When a breaker's trip magnet pulls in, this rod passes the plunger's blow to the trip slide. Heights are from the plunger's top face at rest, upward along the axis.

- Plunger: steel, with a socket 3.1 mm in diameter and 2.5 mm deep in its top. It travels 3 mm.
- Spring: 2.3 mm inside, 2.9 mm outside, standing round the rod on the plunger's end. It pushes down with 2.1 N at rest and 3.8 N at full stroke, and should also keep the rod in place.
- Core: a steel pole whose face is at height 3. A pocket in that face, 3.2 mm in diameter and 4 mm deep, takes the spring; above it the rod slides through a 2.3 mm hole.
- Trip slide: its underside rests at height 10.0. It must rise 2.8 mm, and nothing may touch it while the plunger is at rest.

The rod crosses the magnet's working gap and must not carry flux. 2,000,000 a year, for 10,000 operations.

A steel rod would bridge the working gap and rob the plunger of pull, so the striker is plastic: glass-filled PBT, stiff and light.

It is a plain headed pin. The head, 3.0 mm across and 2.5 mm long, fills the plunger's socket and ends flush with its top. The spring stands on the head's shoulder and holds it down, so there is nothing to glue or press.

The stem is 2.0 mm thick, which leaves 0.15 mm all round in the core and in the spring. It rises 9.8 mm: 0.2 mm short of the slide at rest, and of the 3 mm stroke 2.8 mm reaches the slide. The tip is rounded by 0.6 mm so that it finds the core's hole at assembly.

The mould parts along the axis, so head and stem both come out without undercuts or draft.

The model, in CadQuery:

```python
"""Striker."""

import cadquery as cq

STRIKER_D, STRIKER_L, STRIKER_HEAD_D, STRIKER_HEAD_L = 2, 9.8, 3, 2.5

result = (
    cq.Workplane("XZ")
    .moveTo(0, -STRIKER_HEAD_L)
    .lineTo(STRIKER_HEAD_D / 2 - 0.3, -STRIKER_HEAD_L)
    .tangentArcPoint((0.3, 0.3))
    .lineTo(STRIKER_HEAD_D / 2, 0)
    .lineTo(STRIKER_D / 2, 0)
    .lineTo(STRIKER_D / 2, STRIKER_L - 0.6)
    .tangentArcPoint((-0.6, 0.6))
    .lineTo(0, STRIKER_L)
    .close()
    .revolve(360, (0, 0, 0), (0, 1, 0))
)
```
